A bronze nut on a lead screw must slide without turning, and must carry a sensor's wiper. This piece does both.

From the nut's rear face and axis:
- Nut: 7 mm round, 7.6 mm long, with a knurled groove 5.6 mm across from 0.6 to 3.6 mm.
- Passage: glass-filled nylon, 7.6 mm wide at its narrowest.
- Slot in the passage's floor: 3.0 mm wide. Its side walls end 5.3 mm below the axis and begin 4.3 mm below it at the worst place.
- Wiper: spring sheet 0.12 mm thick, with 0.9 mm holes at 3.0 and 5.4 mm. It sits 5.6 mm below the axis; its track lies 7.5 mm below.
- Torque: 58 mN m, 86 mN m in a jam, both ways.
- Travel 30 mm at 10.5 mm/s, greased. 5,000 a year.

The piece rubs on glass-filled plastic for its whole life, so I choose acetal, which slides well. It is moulded directly round the nut: the groove holds it endwise, the knurling takes the torque, and there is nothing to assemble.

A ring of 7.4 mm fills the groove with a 0.9 mm wall and keeps the bronze off the passage. From it a lug 2.8 mm wide drops into the slot, with 0.1 mm a side.

The slot's walls offer only 1 mm of height at the worst place, so I make the lug long, 6.6 mm. There, 58 mN m at 4.8 mm gives 12 N on about 6.6 mm², or 1.8 MPa.

The lug's foot lies 5.6 mm below the axis. Two studs on it pass through the wiper and are heat-staked into 1.3 mm heads, 0.3 mm high, well clear of the track. Two studs also keep the wiper straight. The program draws them staked. With `staked` off they are straight, as moulded, and 0.85 mm across: at 0.9 mm, like the wiper's holes, they would leave no play to put the wiper on. They are moulded 0.84 mm long, which still fills the holes and the heads.

CAD program (CadQuery, mm):

```python
"""Nut guide. Its lug points to -y, keeps the nut from turning and carries the wiper."""

import cadquery as cq

ROD_THREAD_L = 3.4
NUT_D = 7
NUT_THREAD_L = 4.2
NUT_L = NUT_THREAD_L + ROD_THREAD_L
WAIST_D, WAIST_Z, WAIST_L = 5.6, 0.6, 3  # knurled groove of the nut, which its guide is moulded into
GUIDE_D, GUIDE_LUG_W, GUIDE_LUG_H, GUIDE_L = 7.4, 2.8, 5.6, 6.6  # the lug's height is from the axis
STUD_D, STUD_HEAD_D, STUD_HEAD_H, STUDS = 0.9, 1.3, 0.3, (3, 5.4)  # staked over the wiper
MOULDED_STUD_D = 0.85  # passes the wiper's holes with play; staking swells it to fill them
WIPER_T = 0.12


def turned(points):
    """Round piece from its half section (radius, z)."""
    return cq.Workplane("XZ").polyline(points).close().revolve(360, (0, 0, 0), (0, 1, 0))


def nut_body():
    radius, waist, end = NUT_D / 2, WAIST_D / 2, WAIST_Z + WAIST_L
    return turned([(0, 0), (radius, 0), (radius, WAIST_Z), (waist, WAIST_Z), (waist, end), (radius, end), (radius, NUT_L), (0, NUT_L)])


staked = True

foot, studs = cq.Workplane("XZ", origin=(0, -GUIDE_LUG_H, 0)), [(0, z) for z in STUDS]
guide = (
    cq.Workplane("XY", origin=(0, 0, WAIST_Z))
    .circle(GUIDE_D / 2)
    .extrude(WAIST_L)
    .moveTo(0, -GUIDE_LUG_H / 2)
    .rect(GUIDE_LUG_W, GUIDE_LUG_H)
    .extrude(GUIDE_L)
    .cut(nut_body())
)
if staked:
    guide = guide.union(foot.pushPoints(studs).circle(STUD_D / 2).extrude(WIPER_T + STUD_HEAD_H))
    guide = guide.union(foot.workplane(offset=WIPER_T).pushPoints(studs).circle(STUD_HEAD_D / 2).extrude(STUD_HEAD_H))
else:  # as moulded, with the plastic of holes and heads in their length
    moulded_l = (WIPER_T * STUD_D**2 + STUD_HEAD_H * STUD_HEAD_D**2) / MOULDED_STUD_D**2
    guide = guide.union(foot.pushPoints(studs).circle(MOULDED_STUD_D / 2).extrude(moulded_l))

result = guide
```
